This lid closes the grease-filled gear room in a robot's turntable and carries the 11 kg motor that turns the robot; 150 are needed a year. From the room's axis and rim, the room has a 356 mm bore with a 3 mm O-ring on a ledge 7.3 mm down, a rim 400 mm across with eight M8 threads on 378 mm, the first 22.5° from the x axis, and a plate 35 mm above the rim whose opening spans x = -144 to 180 and y = ±112 mm, the only way to reach air vents later. The motor stands at x = 110 mm with a 110 mm pilot 5 mm high, its own 3 mm O-ring, four M8 screws on 145 mm and a pinion 48 mm across that must come out with it, while on the axis a turning shaft carries an 80 x 100 x 10 mm bearing from 5 mm below the rim, loaded with 1.4 kN, and a still 65 mm sleeve needs a 65 x 80 x 8 mm seal.

Lid, bearing seat and seal seat share one axis, so they are turned, and the motor's seat is milled afterwards. Aluminium 6061-T6 is stiff enough for an 11 kg motor and cuts quickly.

- The plate is 20 mm thick, which leaves 15 mm under the plate above for screw heads. A 5 mm pilot below centres it and presses the O-ring on its ledge.
- The motor's bore is 7.3 mm deep: 5 mm for the pilot and 2.3 mm for the squeezed ring.
- A 56 mm hole lets the pinion through with 4 mm all round.
- The bearing's seat is 100.03 mm wide and 10.5 mm deep, so the bearing can float. A 5 mm web parts it from the seal above.
- The motor's M8 holes are blind, so grease can't creep up the threads.
- Two plugged vents at x = 130, y = ±90 mm lie inside the opening above.

The part in CadQuery (millimetres):

```python
"""Motor plate. Shuts the A1 gear room, and carries the motor, the centre gear's bearing and the sleeve's seal."""

import cadquery as cq

FIT = 0.03  # play of a pilot, taken off the shaft
LEAD = 0.8  # lead-in chamfer
PITCH = {3: 0.5, 4: 0.7, 5: 0.8, 6: 1, 8: 1.25, 10: 1.5, 12: 1.75, 16: 2, 20: 2.5, 24: 3}
CORE = {3: 2.5, 4: 3.3, 5: 4.2, 6: 5, 8: 6.8, 10: 8.5, 12: 10.2, 16: 14, 20: 17.5, 24: 21}
CLEAR = {3: 3.4, 4: 4.5, 5: 5.5, 6: 6.6, 8: 9, 10: 11, 12: 13.5, 16: 17.5, 20: 22}
PILOT_DEEP = 5
RING_GROOVE = 2.3
SEALED_DEEP = PILOT_DEEP + RING_GROOVE  # a pilot's bore, with an O-ring on its floor
VENT_THREAD = 12
MOTOR_THREAD = 14
MOTOR_PILOT = 110
MOTOR_CIRCLE = 145
SLEEVE_D = 65
GEAR_ROOM = 356
GEAR_WALL = 400
A1_MODULE = 2
CENTRE_TEETH = 88
A1_TEETH = 22
MOTOR_PLATE = 20
STEADY, SLEEVE_SEAL, PINION_PASS = (80, 100, 10), (80, 8), 56  # bearing 6816, seal 65x80x8
A1_OFFSET = A1_MODULE * (CENTRE_TEETH + A1_TEETH) / 2
A1_VENT = (130, 90)


def tapped(m, thread):
    """Cutter of a blind tapped hole, with its mouth at the origin."""
    core, depth = CORE[m], thread + 2.5 * PITCH[m]
    return (
        cq.Workplane("XZ")
        .polyline([(0, 1), (m / 2, 1), (m / 2, -thread), (core / 2, -thread), (core / 2, -depth), (0, -depth - 0.3 * core)])
        .close()
        .revolve(360, (0, 0, 0), (0, 1, 0))
        .val()
    )


STEADY_TOP = STEADY[2] - PILOT_DEEP
STEADY_ROOF = STEADY_TOP + 0.5  # the bearing is pressed on its shaft, and floats in the plate
SEAL_Z = MOTOR_PLATE - SLEEVE_SEAL[1]
LID_PILOT, STEADY_SEAT = GEAR_ROOM / 2 - 2 * FIT, (STEADY[1] + FIT) / 2
MOTOR_PLATE_PROFILE = [(STEADY_SEAT + LEAD, -PILOT_DEEP), (LID_PILOT - LEAD, -PILOT_DEEP), (LID_PILOT, LEAD - PILOT_DEEP), (LID_PILOT, 0),
                       (GEAR_WALL / 2, 0), (GEAR_WALL / 2, MOTOR_PLATE - LEAD), (GEAR_WALL / 2 - LEAD, MOTOR_PLATE), (SLEEVE_SEAL[0] / 2 + LEAD, MOTOR_PLATE),
                       (SLEEVE_SEAL[0] / 2, MOTOR_PLATE - LEAD), (SLEEVE_SEAL[0] / 2, SEAL_Z), (SLEEVE_D / 2 + 3, SEAL_Z), (SLEEVE_D / 2 + 3, STEADY_TOP + 2),
                       (STEADY[1] / 2 - 3, STEADY_TOP + 2), (STEADY[1] / 2 - 3, STEADY_ROOF), (STEADY_SEAT, STEADY_ROOF), (STEADY_SEAT, LEAD - PILOT_DEEP)]

top = cq.Workplane("XY", origin=(0, 0, MOTOR_PLATE))
motor = cq.Workplane("XY", origin=(A1_OFFSET, 0, MOTOR_PLATE))
motor_thread = tapped(8, MOTOR_THREAD)
vents = [(A1_VENT[0], s * A1_VENT[1]) for s in (-1, 1)]

part = cq.Workplane("XZ").polyline(MOTOR_PLATE_PROFILE).close().revolve(360, (0, 0, 0), (0, 1, 0))

# motor's pilot, and the pinion's way through
part = part.copyWorkplane(motor).pushPoints([(0, 0)]).cboreHole(PINION_PASS, MOTOR_PILOT, SEALED_DEEP)
part = (
    part.faces(">Z")
    .edges(cq.selectors.NearestToPointSelector((A1_OFFSET, 0, MOTOR_PLATE)))
    .chamfer(LEAD)
)

# fixing
part = part.copyWorkplane(top).polarArray((GEAR_ROOM + GEAR_WALL) / 4, 22.5, 360, 8).hole(CLEAR[8])

# motor
part = (
    part.copyWorkplane(motor)
    .polarArray(MOTOR_CIRCLE / 2, 45, 360, 4)
    .eachpoint(lambda loc: motor_thread.moved(loc), True, combine="cut")
)

# plugged holes at the top of a grease room, where air and old grease leave
part = part.copyWorkplane(top).pushPoints(vents).hole(CORE[8])
part = part.copyWorkplane(top).pushPoints(vents).hole(8, VENT_THREAD)

result = part
```
